We need the forearm of a six-axis arm, 1,500 a year. It holds two equal drives at right angles. Take J5 as the y axis and J4 as the z axis, with the elbow toward −z.

Each drive has a Ø70 flange, a Ø58 body behind it, eight M3 on Ø64 and a 2.5 mm dowel on the same circle at x = 29.6 (+y side for J4, +z side for J5). J4's flange seats at z = −161.5 and enters from the elbow seam at z = −195.2, where the outside must meet an 85 mm ring; its electronics end at z = −91. J5's flange seats at y = 25.5 and enters from the wrist seam at y = 68, where the outside must meet the wrist's 80 mm barrel; its electronics end at y = −55. Each seam takes a Ø74 seal, 4 deep. A 2 mm zero mark on the outside, 6 mm from each seam, faces the next link's: at x = y = −29.8 for J4, and on the +x side, at z = 0, for J5.

A cover on the −y side gives access to J5's board. Its seam is at y = −16, with M2.5 screws at (x, z) = (0, 34) and (±31.5, −13), and one further out at y = −28.5, z = −72.

The J4 seat sees 55 N m of bending and 36 N m of twist. Ink may splash it.

Two deep bores cross in one hollow body, so I cast it in A356, in a metal die with one sand core, and mill only the drive seats and the cover's seam. The tube tapers from 85 mm at the elbow to about 77 × 74 mm at z = −100 and runs into an 80 mm barrel round J5. With 4 mm walls, 55 N m gives 55,000 / (π × 35.7² × 4) = 3.4 MPa in the closed tube. Beside the cover's opening the section is only an arc, about 150 mm long. There 55 N m gives about 55,000 × 33 / 180,000 = 10 MPa, and 36 N m of twist at most 3 × 36,000 / (150 × 4²) = 45 MPa of shear. Heat-treated to T6, A356 yields in shear at about 95 MPa, so it holds.

J4's seat ring is 14 mm thick and has blind threads 10 mm deep. J5's is 9 mm and tapped through, which gives nearly as much thread with 5 mm less metal. J4's Ø70.04 bore runs all the way down to its seat. J5's is cut only near the mouth and over the last 4 mm, and is cored wider between.

The cover's seam is flat along the barrel and then curls outward, so the tube toward J4 stays closed. The fourth screw stands beyond the flat seam, and a cast lug reaches out under the cover to take it.

CAD program (CadQuery, mm):

```python
"""Forearm."""

import math
import cadquery as cq

FOREARM = 290  # J3 to J5, along J4
SEAM = 0.8  # gap between links that turn on each other
RING_Z, RING_R, RING_WIDTH = 84, 42.5, 10  # blue ring, from J3 along J4
FORE_TOP = RING_Z + RING_WIDTH + SEAM - FOREARM  # the forearm's mouth, from J5
FORE_ROWS = [(FORE_TOP, RING_R, RING_R), (-100, 38.5, 37), (0, 34.5, 31)]  # z, half width in x and in y
FORE_BLEND = 26
CROSS_R, CROSS_END, CROSS_SEAM = 40, -68, 68  # J5 barrel
MARK_D, MARK_DEPTH = 2, 0.8  # zero marks
MARKS = {4: (225, 42.2, 6), 5: (90, 40, 6)}  # angle, radius, distance from the seam
CAST_WALL = 4
BOSS_R = 4.5
LEAD_IN = 0.4  # chamfer at each step of a bore
DOWEL_PLAY = 0.04
DOWEL_LEAD = 0.6
KEY_D, KEY_PROUD = 2.5, 3  # the dowel that clocks a drive in its seat
FIT = 0.02  # play on the radius at pilots and bonded seats
SLEEVE_FLANGE = 6
SLEEVE_WALL = 4
OUTPUT_FLANGE = 5
SEAT_RING = {4: 14, 5: 9}
J5_FACE = 55

# the joint drive, the same for J4 and J5
OUTSIDE, BOLT_R, BOLTS, LENGTH, STATOR = 70, 32, 8, 23.5, 50
DRIVE_FACE = SLEEVE_FLANGE + LENGTH  # the reducer's output face
SLEEVE_R = STATOR / 2 + SLEEVE_WALL
KEY_ANGLE = 540 / BOLTS
J4_FACE = RING_Z + RING_WIDTH + OUTPUT_FLANGE

# z = 0 on the link's seat, and +z toward the output
SEAT = {
    4: cq.Plane(origin=(0, 0, J4_FACE + DRIVE_FACE - FOREARM), xDir=(0, 1, 0), normal=(0, 0, -1)),
    5: cq.Plane(origin=(0, J5_FACE - DRIVE_FACE, 0), xDir=(0, 0, 1), normal=(0, 1, 0)),
}
MOUTH = {4: SEAT[4].origin.z - FORE_TOP, 5: CROSS_SEAM - SEAT[5].origin.y}  # seat to seam
SEAM_SEAL_R, SEAM_SEAL_DEPTH = 37, 4  # outer radius and depth of its rebate

COVER = cq.Plane(origin=(0, -16, 0), xDir=(0, 0, -1), normal=(0, -1, 0))
COVER_SIDE = cq.Plane(origin=(0, -16, 0), xDir=(0, 0, -1), normal=(-1, 0, 0))  # the seam as seen from the side
COVER_FLAT, COVER_CURL, COVER_ANGLE = 40, 60, 55
COVER_SCREWS = [(-33.8, 0), (13, 31.5), (13, -31.5)]
LUG_X, LUG_Z = 72, 12.5

PITCH = {2.5: 0.45, 3: 0.5}


def barrel_side(wall):
    """Points at the knots of the barrel's cubic outline, and its end tangents."""
    radius, end = CROSS_R - wall, CROSS_END + wall
    poles = [(y, radius) for y in (CROSS_SEAM + 30, 70, 35, 0)]
    poles += [(-28, radius - 0.5), (end + 18 - wall / 2, radius - 2), (end + 2, radius * 0.68), (end, radius * 0.22), (end, 0)]
    weights = [(1 / 4, 7 / 12, 1 / 6)] + 3 * [(1 / 6, 2 / 3, 1 / 6)] + [(1 / 6, 7 / 12, 1 / 4)]
    inner = [tuple(sum(w * p[i] for w, p in zip(row, poles[k:k + 3])) for i in (0, 1)) for k, row in enumerate(weights, 1)]
    tangents = [tuple(3 * (b - a) for a, b in zip(*pair)) for pair in (poles[:2], poles[-2:])]
    return [poles[0], *inner, poles[-1]], tangents


def forearm_skin(wall=0):
    """A tapered tube that runs into the J5 barrel, which ends in a dome."""
    points, tangents = barrel_side(wall)
    barrel = (
        cq.Workplane("YZ")
        .spline(points, tangents=tangents, parameters=[float(k) for k in range(7)], scale=False)
        .lineTo(CROSS_SEAM + 30, 0)
        .close()
        .revolve(360, (0, 0, 0), (1, 0, 0))
    )
    tube = cq.Solid.makeLoft([
        cq.Wire.makeEllipse(across - wall, along - wall, cq.Vector(0, 0, z), cq.Vector(0, 0, 1), cq.Vector(1, 0, 0))
        for z, across, along in FORE_ROWS
    ])

    def at_junction(edge):
        box = edge.BoundingBox()
        return box.zmin > -CROSS_R - 1 and box.zmax < 0

    beyond_seam = cq.Workplane("XZ", origin=(0, CROSS_SEAM, 0)).rect(200, 200).extrude(-40)
    return barrel.union(tube).edges().filter(at_junction).fillet(FORE_BLEND + wall).cut(beyond_seam)


def beyond_cover():
    """All that lies on the cover's side of its seam."""
    a = math.radians(COVER_ANGLE)
    return (
        cq.Workplane(COVER_SIDE)
        .moveTo(-120, 0)
        .lineTo(COVER_FLAT, 0)
        .tangentArcPoint((COVER_CURL * math.sin(a), COVER_CURL * (1 - math.cos(a))))
        .polarLine(80, COVER_ANGLE)
        .vLineTo(130)
        .hLineTo(-120)
        .close()
        .extrude(170, both=True)
    )


def seat_bore(joint):
    """The stepped bore that takes a drive, with a lead-in at each step."""
    z = MOUTH[joint]
    steps = [(SEAM_SEAL_R, z - SEAM_SEAL_DEPTH), (OUTSIDE / 2 + FIT, 0), (SLEEVE_R + 0.4, -SEAT_RING[joint] - 1)]
    points = [(0, z + 1), (SEAM_SEAL_R + LEAD_IN, z + 1)]
    for r, floor in steps:
        points += [(r + LEAD_IN, z), (r, z - LEAD_IN), (r, floor)]
        z = floor
    points.append((0, z))
    bore = cq.Workplane("XZ").polyline(points).close().revolve(360, (0, 0, 0), (0, 1, 0))
    return bore.val().moved(SEAT[joint].location)


def disc(joint, radius, z0, z1):
    return cq.Workplane(SEAT[joint]).workplane(offset=z0).circle(radius).extrude(z1 - z0)


def tapped(places, d, depth):
    """Blind threads, with the core drilled deeper."""
    thread = places.circle(d / 2).extrude(-depth)
    core = places.circle((d - PITCH[d]) / 2).extrude(-depth - 2 * PITCH[d])
    return thread.union(core)


def housing_mark(joint):
    angle, radius, distance = MARKS[joint]
    at = (
        SEAT[joint].location
        * cq.Location((0, 0, 0), (0, 0, 1), angle)
        * cq.Location((radius, 0, MOUTH[joint] - distance))
        * cq.Location((0, 0, 0), (0, 1, 0), 90)
    )
    return cq.Workplane(cq.Plane(at)).workplane(offset=0.5).circle(MARK_D / 2).extrude(-MARK_DEPTH - 0.5)


def forearm_lug():
    """Reaches under the cover's tongue for its screw."""
    return (
        cq.Workplane(COVER_SIDE)
        .center(LUG_X, LUG_Z)
        .polyline([(-4.5, -7), (15, -7), (25, 4), (15, 4), (12, 0), (-4.5, 0)])
        .close()
        .extrude(BOSS_R, both=True)
    )


def forearm_room():
    wall_bosses = (
        cq.Workplane(COVER)
        .workplane(offset=-11)
        .pushPoints(COVER_SCREWS)
        .circle(BOSS_R)
        .extrude(15)
        .faces(">Y")
        .chamfer(1.5)
    )
    return (
        forearm_skin(CAST_WALL)
        .cut(disc(4, 50, -SEAT_RING[4], MOUTH[4] + 1))
        .cut(disc(5, 52, -SEAT_RING[5], 4))
        .cut(disc(5, 50, MOUTH[5] - 9, MOUTH[5] + 1))
        .cut(wall_bosses)
    )


arm = (
    forearm_skin()
    .cut(beyond_cover())
    .cut(forearm_room())
    .cut(seat_bore(4))
    .cut(seat_bore(5))
    .union(forearm_lug())
)

# mounting screws of the drives
arm = arm.cut(tapped(cq.Workplane(SEAT[4]).polarArray(BOLT_R, 0, 360, BOLTS), 3, 10))
arm = arm.cut(cq.Workplane(SEAT[5]).polarArray(BOLT_R, 0, 360, BOLTS).circle(3 / 2).extrude(-SEAT_RING[5]))

# key dowels and zero marks
for joint in (4, 5):
    seat = cq.Workplane(SEAT[joint])
    arm = (
        arm.copyWorkplane(seat)
        .polarArray(BOLT_R, KEY_ANGLE, 360, 1)
        .cskHole(KEY_D + DOWEL_PLAY, KEY_D + DOWEL_LEAD, 90, depth=KEY_PROUD + 1)
        .copyWorkplane(seat)
        .polarArray(BOLT_R, KEY_ANGLE, 360, 1)
        .hole(KEY_D + DOWEL_PLAY - 0.2, KEY_PROUD + 1.5)
        .cut(housing_mark(joint))
    )

# cover screws
arm = arm.cut(tapped(cq.Workplane(COVER).workplane(offset=0.5).pushPoints(COVER_SCREWS), 2.5, 6.5))
arm = arm.cut(cq.Workplane(COVER).workplane(offset=LUG_Z).moveTo(LUG_X, 0).circle(2.5 / 2).extrude(-7))

result = arm
```
